A screen printing press for hand use needs a jaw, 8,000 a year, that grips one side of a screen frame 20 to 40 mm thick. Counted from the middle of the jaw's rear face, it is held to a plate 108 mm wide behind it by two M8 carriage bolts with 8 mm square necks, 40 mm to either side; two M8 hand screws, 65 mm to either side and 24 mm ahead, press down on the frame with 900 N each through pads 3.5 mm high; and two springs with hooks of 3 mm wire pull rearward with 264 N each, 79 mm to either side, 14 mm behind and 6 mm above. Its height on the plate is adjustable, and it meets ink and damp cloths indoors.

One piece of 4 mm S235, bent to a U in a progressive die, holds frame, screws and springs. It is 206 mm long, 54 mm high and 46 mm deep. Of the 46 mm between the lips, thread collars and pads take 5 mm, so 41 mm stays open for a 40 mm frame.

The screws try to spread the lips: 1,800 N x 22 mm = 39.6 N m in the back. Beside slots and tab openings 132 mm of its length is left, which bears 112 MPa.

Collars drawn 1.5 mm deep give the M8 threads 5.5 mm instead of 4.

The spring tabs are lanced from the back and bent rearward, outside the 108 mm plate. Slots 4 mm wide with round ends beside each bend keep it from tearing. Each tab has a 7 mm hole for the hook.

Upright slots of 9 x 19 mm stop the bolts' square necks from turning and allow 11 mm of height.

Bare S235 would rust under ink and damp cloths, so the finished channel is powder-coated, with its M8 threads plugged.

CAD program (CadQuery, mm):

```python
"""Channel. The back lies on z = 0 and the lips point along z, which is forward; y is up. It opens 41, for screen frames up to 40 thick."""

from math import radians, sqrt
import cadquery as cq

PLATE = 4
BEND_R, BEND_K = PLATE, 0.38
M8 = 8
COLLAR_H = 1.5  # drawn M8 collars with formed threads
SIDES = (-1, 1)
CHANNEL_L = 206
CHANNEL_D = 46
LIP_R = 2
CHANNEL_H = 54
CARRIAGE_X = 40
NECK_SLOT_W, NECK_SLOT_L, NECK_SLOT_Y = 9, 19, -3  # takes the square neck of a DIN 603 M8 bolt
TAB_X, TAB_W, TAB_ROOT, TAB_L, TAB_HOLE, TAB_HOLE_AT = 79, 24, 12, 26, 7, 17.5  # lengths in the flat
RELIEF_W = 4  # round-ended slots beside the tabs' bends
KNOB_X = 65
KNOB_OUT = 24
LIP_HOLE = 10


def u_channel(length, width, depth, thickness, radius):
    """A bent U with its back on z = 0."""
    outer = (
        cq.Workplane()
        .box(length, width, depth, centered=(True, True, False))
        .edges("|X and <Z")
        .fillet(radius + thickness)
    )
    inner = (
        cq.Workplane(origin=(0, 0, thickness))
        .box(length, width - 2 * thickness, depth, centered=(True, True, False))
        .edges("|X and <Z")
        .fillet(radius)
    )
    return outer.cut(inner)


TAB_BEND = radians(90) * (BEND_R + BEND_K * PLATE)
TAB_Y = TAB_ROOT - BEND_R - PLATE / 2  # middle plane of a bent tab
RELIEFS = [(s * TAB_X + k * TAB_W / 2, TAB_ROOT - TAB_BEND / 2) for s in SIDES for k in SIDES]


def tab_outline(workplane, length):
    """A round-ended tongue from the workplane's origin towards -y."""
    r = TAB_W / 2
    return (
        workplane.moveTo(-r, 0)
        .lineTo(-r, r - length)
        .threePointArc((0, -length), (r, r - length))
        .lineTo(r, 0)
        .close()
    )


def spring_tab():
    """Lanced out of the channel's back and bent to the rear."""
    outer, inner = BEND_R + PLATE, BEND_R
    c = sqrt(0.5)
    bend = (
        cq.Workplane("YZ", origin=(0, TAB_ROOT, -BEND_R))
        .moveTo(0, outer)
        .threePointArc((-outer * c, outer * c), (-outer, 0))
        .lineTo(-inner, 0)
        .threePointArc((-inner * c, inner * c), (0, inner))
        .close()
        .extrude((TAB_W - RELIEF_W) / 2, both=True)
    )
    plane = cq.Workplane("XZ", origin=(0, TAB_Y, -BEND_R))
    hole = plane.center(0, TAB_BEND - TAB_HOLE_AT).circle(TAB_HOLE / 2).extrude(PLATE, both=True)
    reliefs = plane.rarray(TAB_W, 1, 2, 1).circle(RELIEF_W / 2).extrude(PLATE, both=True)
    tongue = (
        tab_outline(cq.Workplane("XZ", origin=(0, TAB_Y, -BEND_R)), TAB_L - TAB_BEND)
        .extrude(PLATE / 2, both=True)
        .cut(hole)
        .cut(reliefs)
    )
    return bend.union(tongue)


channel = (
    u_channel(CHANNEL_L, CHANNEL_H, CHANNEL_D, PLATE, BEND_R)
    .edges("|Y")
    .edges(">Z")
    .fillet(LIP_R)
)

neck_slots = (
    cq.Workplane(origin=(0, NECK_SLOT_Y, 0))
    .rarray(2 * CARRIAGE_X, 1, 2, 1)
    .rect(NECK_SLOT_W, NECK_SLOT_L)
    .extrude(PLATE)
    .edges("|Z")
    .fillet(1.5)
)
channel = channel.cut(neck_slots)

for s in SIDES:
    window = tab_outline(cq.Workplane(origin=(s * TAB_X, TAB_ROOT, 0)), TAB_L).extrude(PLATE)
    channel = channel.cut(window)

reliefs = cq.Workplane().pushPoints(RELIEFS).slot2D(TAB_BEND + RELIEF_W, RELIEF_W, 90).extrude(PLATE)
channel = channel.cut(reliefs)

for s in SIDES:
    channel = channel.union(spring_tab().translate((s * TAB_X, 0, 0)))

knobs = [(s * KNOB_X, KNOB_OUT) for s in SIDES]
collars = (
    cq.Workplane("XZ", origin=(0, CHANNEL_H / 2, 0))
    .pushPoints(knobs)
    .circle((M8 + PLATE) / 2)
    .extrude(PLATE + COLLAR_H)
)
threads = (
    cq.Workplane("XZ", origin=(0, CHANNEL_H / 2, 0))
    .pushPoints(knobs)
    .circle(M8 / 2)
    .extrude(CHANNEL_H / 2)
)
lip_holes = cq.Workplane("XZ").pushPoints(knobs).circle(LIP_HOLE / 2).extrude(CHANNEL_H)
channel = channel.union(collars).cut(threads).cut(lip_holes)

result = channel
```
